- Carries the rotor, brake hub and encoder magnet of a servo motor. Stations run rearward from the mounting flange's face.
- Output end: 24 h6 from -45, key 8 x 7 x 36 centred at -25, M8 thread 16 deep.
- Seal lip for a 25 mm shaft at -2.5.
- Bearings: 25 bore from 5 to 20, located both ways; 20 bore from 180 to 194.
- Rotor sheets and end rings, 30 bore, from 27 to 125, pressed on from the rear.
- Brake hub of sintered steel, 25 bore, from 133 to 151, with a key 8 x 7 x 16.
- Magnet holder: M6 stud, 8 long, seated at 203.
- Loads: 686 N across at -25, 196 N along the axis, 26.5 N m peak, 3000 rpm.
- 10,000 a year, assembled on hand presses.

Everything behind the front bearing has to slide on from the rear, so the shaft steps down from one 32 mm collar: 30, 25, 24.5, 20 and 14 mm. The collar stops both the rotor stack and the front bearing, and gives the press an anvil face. A circlip groove at 3.7 to 5 mm holds the bearing's other side.

C45 bar is turned, then hardened by induction at the seal's track and ground on its smooth seats. At the groove, 23.9 mm across, the side load bends it with 686 N x 30 mm / 1340 mm³ = 15 MPa, so a stronger alloy isn't needed.

The rotor's seat is knurled to 30.06 mm and grips the sheets without a keyway. The hub's seat is 0.03 mm under size, because a press fit could split a sintered hub at its keyway; key and adhesive hold it. Both end threads have 60° centres, so grinding runs true to one axis.

The model, in CadQuery:

```python
"""Shaft."""

import math
import cadquery as cq

PILOT_H = 5
LEAD_IN = 0.5
FRONT_BEARING_BORE, FRONT_BEARING_WIDTH = 25, 15  # 6205
REAR_BEARING_BORE, REAR_BEARING_WIDTH = 20, 14  # 6204
FRONT_BEARING_Z, REAR_BEARING_Z = 5, 180
BEARING_FIT = 0.01
CLIP_GROOVE_D = 23.9
CLIP_GROOVE_W = 1.3
STACK_Z = 31
CORE_BORE = 30
BALANCE_T = 4
CORE_FIT = 0.06
SHAFT_D, SHAFT_OUT = 24, 45
COLLAR_D = 32
HUB_SEAT_D, HUB_Z, HUB_L, HUB_PLAY = 25, 133, 18, 0.03  # the sintered hub is keyed and bonded: a press fit would split it at the keyway
NECK_D, TAIL_D, TAIL_Z = 24.5, 14, 203
KEY_W, KEY_H, KEYWAY_DEPTH = 8, 7, 4  # DIN 6885
OUTPUT_KEY_L, OUTPUT_KEY_Z, HUB_KEY_L = 36, -25, 16
END_THREAD, END_THREAD_DEPTH = 8, 16
TAIL_THREAD, TAIL_THREAD_DEPTH = 6, 10
CENTRE_W = 0.6  # land of the 60 degree centres
KEYWAYS = ((SHAFT_D, OUTPUT_KEY_Z, OUTPUT_KEY_L), (HUB_SEAT_D, HUB_Z + HUB_L / 2, HUB_KEY_L))  # seat, middle, length
PITCH = {2.5: 0.45, 3: 0.5, 4: 0.7, 6: 1, 8: 1.25}
TAP_DRILL = {2.5: 2.05, 3: 2.5, 4: 3.3, 6: 5, 8: 6.8}


def slope(degrees):
    return math.tan(math.radians(degrees))


def turned(*corners):
    """A round piece from its half section (radius, z)."""
    return cq.Workplane("XZ").polyline(corners).close().revolve(360, (0, 0, 0), (0, 1, 0))


def drill_depth(thread, depth):
    return depth + 1.6 * PITCH[thread]


def tapped(thread, depth):
    """The room of a blind tapped hole that runs down from the origin, from a 60 degree centre to a 140 degree point."""
    r, drill_r, bottom = thread / 2, TAP_DRILL[thread] / 2, drill_depth(thread, depth)
    return turned(
        (0, 0),
        (r + CENTRE_W, 0),
        (r, -CENTRE_W / slope(30)),
        (r, -depth),
        (drill_r, -depth),
        (drill_r, -bottom),
        (0, -bottom - drill_r * slope(20)),
    )


def shaft_steps():
    """Each step's lead-in lies on the side away from the collar."""
    collar_z, core_z, tail_z = FRONT_BEARING_Z + FRONT_BEARING_WIDTH, STACK_Z - BALANCE_T, REAR_BEARING_Z + REAR_BEARING_WIDTH
    return [  # d, start, end, lead_in
        (SHAFT_D, -SHAFT_OUT, -PILOT_H, 1),
        (FRONT_BEARING_BORE + BEARING_FIT, -PILOT_H, collar_z, 0.3),
        (COLLAR_D, collar_z, core_z, 0),
        (CORE_BORE + CORE_FIT, core_z, HUB_Z, LEAD_IN),
        (HUB_SEAT_D - HUB_PLAY, HUB_Z, HUB_Z + HUB_L, 0.2),
        (NECK_D, HUB_Z + HUB_L, REAR_BEARING_Z, 0),
        (REAR_BEARING_BORE + BEARING_FIT, REAR_BEARING_Z, tail_z, LEAD_IN),
        (TAIL_D, tail_z, TAIL_Z, LEAD_IN),
    ]


corners = [(0, -SHAFT_OUT)]
for d, start, end, lead_in in shaft_steps():
    r = d / 2
    if not lead_in:
        corners += [(r, start), (r, end)]
    elif start < 0:
        corners += [(r - lead_in, start), (r, start + lead_in), (r, end)]
    else:
        corners += [(r, start), (r, end - lead_in), (r - lead_in, end)]
corners.append((0, TAIL_Z))
shaft = turned(*corners)

clip_groove = (
    cq.Workplane("XY", origin=(0, 0, FRONT_BEARING_Z - CLIP_GROOVE_W))
    .circle(COLLAR_D / 2)
    .circle(CLIP_GROOVE_D / 2)
    .extrude(CLIP_GROOVE_W)
)
shaft = shaft.cut(clip_groove)

for d, middle, length in KEYWAYS:
    keyway = (
        cq.Workplane("XZ", origin=(0, d / 2 - KEYWAY_DEPTH, middle))
        .slot2D(length, KEY_W, 90)
        .extrude(-KEY_H)
    )
    shaft = shaft.cut(keyway)

end_hole = tapped(END_THREAD, END_THREAD_DEPTH).rotate((0, 0, 0), (1, 0, 0), 180).translate((0, 0, -SHAFT_OUT))
tail_hole = tapped(TAIL_THREAD, TAIL_THREAD_DEPTH).translate((0, 0, TAIL_Z))

result = shaft.cut(end_hole).cut(tail_hole)
```
